We need the front end of a 57 mm square servo motor. It bolts to the machine and carries the front bearing. From the mounting face, z runs rearward, x right, y down.

- Machine: 25 mm bore for a pilot 2.5 high; M4 screws with nuts on a 47.14 square, or M4 screws into this part on a 38 circle, at 45 degrees.
- Stator: from 17, 57 square, bore 35 H6. Its end turns fill radii 18.4 to 25.5 and reach forward to 11.6; six 1.8 mm studs on radius 19.6, every 60 degrees from the x axis, reach 9.6.
- Bearing 608: from 7.5 to 14.5, loaded with 120 N across and 48 N forward. The 8 mm shaft passes through.
- Rotor: from 18.5.
- Four M3 × 60 pan-head tie screws at (−16, −25), (25, −16), (16, 25), (−25, 16), heads below the face.

The bearing seat and the fit in the stator bore must agree within 0.025. Indoor use; 20,000 a year.

At 20,000 a year this shape suits a die casting in A380, with only fits, faces and holes machined. The 22 mm bearing seat and the 34.99 spigot are turned in one chucking, which is how they agree within 0.025. A lip with a 19 mm bore stops the bearing at 7.5 and takes the 48 N.

The flange is 5 thick. Behind it the corners are cut back with a radius of 4.4 round the mounting screws, so an M4 nut fits. The front web is 4.5, too thin for a good M4 thread. Bosses therefore run back to station 11, just short of the end turns, and make room for 6.5 of thread and the drill's run-on.

Tie-screw heads, 2.4 high, sit in pockets 2.7 deep that open to the side. A groove 10 deep separates bearing ring and spigot, so the casting has no thick hub there.

The part in FreeCAD (millimetres):

```python
"""Front bell."""

import FreeCAD as App
import Part
from FreeCAD import Vector
from math import cos, radians, sin, tan

FRAME = 57
RELIEF, RELIEF_R, LOBE_R = 9.3, 4.4, 2  # corner reliefs behind the flange
FRONT_BELL_L = 17
DRAFT, CORE_DRAFT, ROOT_R = 1, 2, 0.8
EDGE_BREAK, LEAD_IN = 0.5, 0.4
SCREW_NEAR, SCREW_FAR = 16, 25
TIE_SCREWS = [(-SCREW_NEAR, -SCREW_FAR), (SCREW_FAR, -SCREW_NEAR), (SCREW_NEAR, SCREW_FAR), (-SCREW_FAR, SCREW_NEAR)]
M3_CLEAR = 3.4
TAP_DRILL = {2.5: 2.05, 3: 2.5, 4: 3.3}
FLANGE_T, FLANGE_R = 5, 3
MOUNT_PITCH, MOUNT_D = 47.14, 5  # NEMA 23 hole pattern
FACE_PCD, FACE_THREAD, FACE_DRILL = 38, 6.5, 8.5  # four M4
FACE_HOLES = [(FACE_PCD / 2 * cos(radians(a)), FACE_PCD / 2 * sin(radians(a))) for a in range(45, 360, 90)]
FACE_BOSS_D, FACE_BOSS_TO = 7.5, 11
PILOT_D, PILOT_H, MOUTH_D = 25, 2.5, 21.5
RING_D, RING_DEPTH = 38.5, 0.2  # fine ring in the face
POCKET_W, POCKET_DEPTH, POCKET_MOUTH_R = 6.5, 2.7, 1
LIP_D, LIP_AT = 19, 6
FRONT_WEB = 4.5
WINDING_ROOM_R, HUB_R = 26.2, 17.8
HUB_GROOVE_R, HUB_GROOVE_W, HUB_GROOVE_DEPTH = 14.4, 2.8, 10
SPIGOT_D, SPIGOT_H = 34.99, 1
BEARING_D = 22
FRONT_BEARING_AT = 7.5

ORIGIN, Z_AXIS = Vector(0, 0, 0), Vector(0, 0, 1)


def slope(depth, angle):
    return depth * tan(radians(angle))


def outline(corners):
    """A closed wire through corners, each a point and its corner radius (0 if sharp)."""
    arcs = []
    for i, (p, r) in enumerate(corners):
        if not r:
            arcs.append((p, p, p))
            continue
        a = (corners[i - 1][0] - p).normalize()
        b = (corners[(i + 1) % len(corners)][0] - p).normalize()
        half = a.getAngle(b) / 2
        middle = p + (a + b).normalize() * (r / sin(half) - r)
        arcs.append((p + a * (r / tan(half)), middle, p + b * (r / tan(half))))
    edges = []
    for i, (start, middle, end) in enumerate(arcs):
        if corners[i][1]:
            edges.append(Part.Arc(start, middle, end).toShape())
        edges.append(Part.LineSegment(end, arcs[(i + 1) % len(arcs)][0]).toShape())
    return Part.Wire(edges)


def section(*points):
    """Half a section through the z axis; a point is radius, z and, if it is rounded, its corner radius."""
    return Part.Face(outline([(Vector(p[0], 0, p[1]), p[2] if len(p) == 3 else 0) for p in points]))


def turned(*points):
    """The section through points, revolved about the z axis."""
    return section(*points).revolve(ORIGIN, Z_AXIS, 360)


def flange_outline(z, inset=0):
    h, r = FRAME / 2 - inset, FLANGE_R - inset
    return outline([(Vector(x, y, z), r) for x, y in [(h, h), (-h, h), (-h, -h), (h, -h)]])


def body_outline(z=0, inset=0):
    """The square of the body, with its corners relieved for the mounting screws."""
    h = FRAME / 2 - inset
    a = h - RELIEF
    lobe, relief = LOBE_R - inset, RELIEF_R + inset
    corners = [(h, a, lobe), (a, a, relief), (a, h, lobe),
               (-a, h, lobe), (-a, a, relief), (-h, a, lobe),
               (-h, -a, lobe), (-a, -a, relief), (-a, -h, lobe),
               (a, -h, lobe), (a, -a, relief), (h, -a, lobe)]
    return outline([(Vector(x, y, z), r) for x, y, r in corners])


def pocket_outline(z, inset=0):
    """A pocket round a tie screw's head, open past the edge of the flange."""
    r, x, y = POCKET_W / 2 - inset, -SCREW_NEAR, -SCREW_FAR
    right, left = Vector(x + r, y, z), Vector(x - r, y, z)
    out_left, out_right = Vector(x - r, y - POCKET_W, z), Vector(x + r, y - POCKET_W, z)
    return Part.Wire([
        Part.Arc(right, Vector(x, y + r, z), left).toShape(),
        Part.LineSegment(left, out_left).toShape(),
        Part.LineSegment(out_left, out_right).toShape(),
        Part.LineSegment(out_right, right).toShape(),
    ])


def winding_room(face, floor):
    """The ring that a bell leaves free for the end turns, from its joint face down to its floor."""
    lean = slope(abs(floor - face), CORE_DRAFT)
    return turned((HUB_R, face), (HUB_R + lean, floor, ROOT_R), (WINDING_ROOM_R - lean, floor, ROOT_R), (WINDING_ROOM_R, face))


def hub_groove(top, way):
    """The cored groove between a bell's bearing ring and its spigot."""
    half, floor = HUB_GROOVE_W / 2, top + way * HUB_GROOVE_DEPTH
    narrow = half - slope(HUB_GROOVE_DEPTH, CORE_DRAFT)
    return turned((HUB_GROOVE_R - half, top), (HUB_GROOVE_R - narrow, floor, ROOT_R), (HUB_GROOVE_R + narrow, floor, ROOT_R), (HUB_GROOVE_R + half, top))


def blind_hole(d, depth, drill_d, drill, z=0, way=1):
    """A blind tapped or reamed hole from z, with the drill's run-on and point."""
    r = drill_d / 2
    points = [(0, 0), (d / 2, 0), *([(d / 2, depth), (r, depth)] if d > drill_d else []), (r, drill), (0, drill + r / tan(radians(59)))]
    return turned(*[(a, z + way * b) for a, b in points])


def tapped_hole(d, thread, drill, z=0, way=1):
    return blind_hole(d, thread, TAP_DRILL[d], drill, z, way)


top = FRONT_BELL_L + SPIGOT_H
bell = Part.makeLoft([flange_outline(0, slope(FLANGE_T, 1.5 * DRAFT)), flange_outline(FLANGE_T)], True, True)

# Pinwheel of open pockets for the tie screws' heads, with rounded mouths
pocket = Part.makeLoft([pocket_outline(0), pocket_outline(POCKET_DEPTH, slope(POCKET_DEPTH, CORE_DRAFT))], True, True)
for angle in range(0, 360, 90):
    bell = bell.cut(pocket.rotated(ORIGIN, Z_AXIS, angle))
flanks = [e for e in bell.Edges if 0.1 < e.CenterOfMass.z < POCKET_DEPTH / 2 + 0.1]
bell = bell.makeFillet(POCKET_MOUTH_R, [e for e in flanks if max(abs(e.CenterOfMass.x), abs(e.CenterOfMass.y)) > FRAME / 2 - EDGE_BREAK])
bell = bell.makeChamfer(EDGE_BREAK, [e for e in bell.Edges if e.CenterOfMass.z < 0.01])

body = Part.makeLoft([body_outline(FLANGE_T), body_outline(FRONT_BELL_L, slope(FRONT_BELL_L - FLANGE_T, DRAFT))], True, True)
bell = bell.fuse(body).removeSplitter()
bell = bell.cut(winding_room(FRONT_BELL_L, FRONT_WEB))

# Bosses behind the four M4 holes
boss_h = FACE_BOSS_TO - FRONT_WEB
bosses = [Part.makeCone(FACE_BOSS_D / 2, FACE_BOSS_D / 2 - slope(boss_h, CORE_DRAFT), boss_h, Vector(x, y, FRONT_WEB)) for x, y in FACE_HOLES]
bell = bell.multiFuse(bosses).removeSplitter()

# Ring in the face, pilot and the spigot that centres the stator
bell = bell.cut(turned((RING_D / 2 - RING_DEPTH, 0), (RING_D / 2, RING_DEPTH), (RING_D / 2 + RING_DEPTH, 0)))
pilot = turned((0, -PILOT_H), (PILOT_D / 2 - 0.3, -PILOT_H), (PILOT_D / 2, 0.3 - PILOT_H), (PILOT_D / 2, 0), (0, 0))
spigot = turned((0, FRONT_BELL_L), (SPIGOT_D / 2, FRONT_BELL_L), (SPIGOT_D / 2, top - 0.3), (SPIGOT_D / 2 - 0.3, top), (0, top))
bell = bell.multiFuse([pilot, spigot]).removeSplitter()
bell = bell.cut(hub_groove(top, -1))

# Mouth, lip and the seat of the 608 bearing, 22 H6
seat = BEARING_D / 2
bell = bell.cut(turned((0, -PILOT_H), (MOUTH_D / 2, -PILOT_H), (MOUTH_D / 2, LIP_AT), (LIP_D / 2, LIP_AT), (LIP_D / 2, FRONT_BEARING_AT), (seat, FRONT_BEARING_AT),
                       (seat, top - LEAD_IN), (seat + LEAD_IN, top), (0, top)))

for x, y in TIE_SCREWS:
    bell = bell.cut(Part.makeCylinder(M3_CLEAR / 2, top + PILOT_H, Vector(x, y, -PILOT_H)))
for x in (-MOUNT_PITCH / 2, MOUNT_PITCH / 2):
    for y in (-MOUNT_PITCH / 2, MOUNT_PITCH / 2):
        bell = bell.cut(Part.makeCylinder(MOUNT_D / 2, top + PILOT_H, Vector(x, y, -PILOT_H)))
hole = tapped_hole(4, FACE_THREAD, FACE_DRILL)
for x, y in FACE_HOLES:
    bell = bell.cut(hole.translated(Vector(x, y, 0)))

result = bell.removeSplitter()
Part.show(result)
```
